Background: the turning middle of a picture light's hinge, which carries the head and passes its leads. Datum: the hinge's centre, x to the right along its axis.

- Steel end barrels, 11.5 mm across, have faces at x = ±10.5. The left one is pressed on with 200 N; the right one needs a 0.2 mm gap.
- Right: a hollow spigot, 7.46 mm across, reaches in to x = 4.1. It has a groove centred at x = 6.5, 5.1 mm across and 2.4 mm wide, for a retaining screw.
- Left: a shoulder screw, 3.96 mm across, seats at x = -8.1; its M3 thread ends at x = -3.1.
- Stop pin, 2 x 6 mm, 3.85 mm from the axis on the side away from the head, standing out 2 mm to the left.
- Head stem: hollow steel, 6 mm outside, square to the axis at x = 0, ending 2.4 mm from it.
- Leads in a 2.6 mm sleeve turn from spigot to stem at 4 mm radius.
- Polished brass look. Yearly need: 20,000.

Both neighbours are steel and turn against this part for years, so it is brass C360: it runs on greased steel without seizing, and it turns and drills quickly. It is an 11.5 mm barrel, 20.8 mm long, from the left face to 0.2 mm short of the right one.

On the right, a 7.5 mm bore, 6.6 mm deep, takes the spigot with 0.04 mm of play and 0.4 mm at its end. A tapped M2 cross hole at x = 6.5 meets the groove, with 2 mm of thread in the wall.

Further in, a 5.5 mm bore meets a 5 mm cross bore. That makes an elbow wide enough for the leads to turn without rubbing on a drilled corner. The stem's socket above it is 6.1 mm across, with a braze gap.

On the left, a 4 mm bore 2.4 mm deep forms the seat for the screw's shoulder, followed by M3 thread. The screw ends 0.6 mm before the elbow. The pin's hole is 4.5 mm deep and holds 4 mm of it.

The part in CadQuery (millimetres):

```python
"""Centre knuckle. The hinge's axis, x in the brief, is z here; the head lies toward +x."""

import cadquery as cq

M3 = 3
M2 = 2
ARM_X = 18
SOCKET_D = 6.1
EDGE = 0.5
BARREL_D, KNUCKLE_L, SEAM = 11.5, 15, 0.2
SHOULDER_X = ARM_X - KNUCKLE_L / 2
SLEEVE_END = SHOULDER_X - SEAM
JOURNAL_D = 7.5
WIRE_SPIGOT, END_PLAY = 6.4, 0.4
SOCKET_SEAT = 2.4  # from the hinge axis to the end of the head's stem
ELBOW_D, ELBOW_END, ELBOW_MOUTH = 5.5, -2.5, 5  # wide enough for the leads to touch no drilled corner
SPRINGS, SPRING_FREE, SQUEEZE = 5, 0.6, 0.14  # 200 N on the greased faces hold 0.19 N m against the head's 0.07
SPRING = (4.2, 8, 0.4, SPRING_FREE - SQUEEZE)  # disc spring: bore, outside, thickness, fitted height
RECESS_DEPTH = 3.7
PIVOT_BORE = 4
PIVOT_L = 16
PIVOT_SEAT = PIVOT_L - (KNUCKLE_L - RECESS_DEPTH + SPRINGS * SPRING[3])
KEEPER_X = 6.5
PIN_D = 2
PIN_R = 3.85
PIN_HOLE = 4.5

top = cq.Workplane("XY", origin=(0, 0, SLEEVE_END))
bottom = cq.Workplane(cq.Plane(origin=(0, 0, -SHOULDER_X), xDir=(1, 0, 0), normal=(0, 0, -1)))
side = cq.Workplane("YZ", origin=(BARREL_D / 2, 0, 0))

sleeve = (
    cq.Workplane("XY", origin=(0, 0, -SHOULDER_X))
    .circle(BARREL_D / 2)
    .extrude(SLEEVE_END + SHOULDER_X)
    .copyWorkplane(top)
    .pushPoints([(0, 0)])
    .cskHole(JOURNAL_D, JOURNAL_D + EDGE, 90, WIRE_SPIGOT + END_PLAY - SEAM)
    .pushPoints([(0, 0)])
    .hole(ELBOW_D, SLEEVE_END - ELBOW_END)
    .copyWorkplane(bottom)
    .pushPoints([(0, 0)])
    .cskHole(PIVOT_BORE, PIVOT_BORE + EDGE, 90, PIVOT_SEAT)
    .pushPoints([(0, 0)])
    .hole(M3)
    .pushPoints([(-PIN_R, 0)])
    .hole(PIN_D, PIN_HOLE)
    .copyWorkplane(side)
    .pushPoints([(0, 0)])
    .cboreHole(ELBOW_MOUTH, SOCKET_D, BARREL_D / 2 - SOCKET_SEAT, BARREL_D / 2)
    .pushPoints([(0, KEEPER_X)])
    .hole(M2, BARREL_D / 2)
)

result = sleeve
```
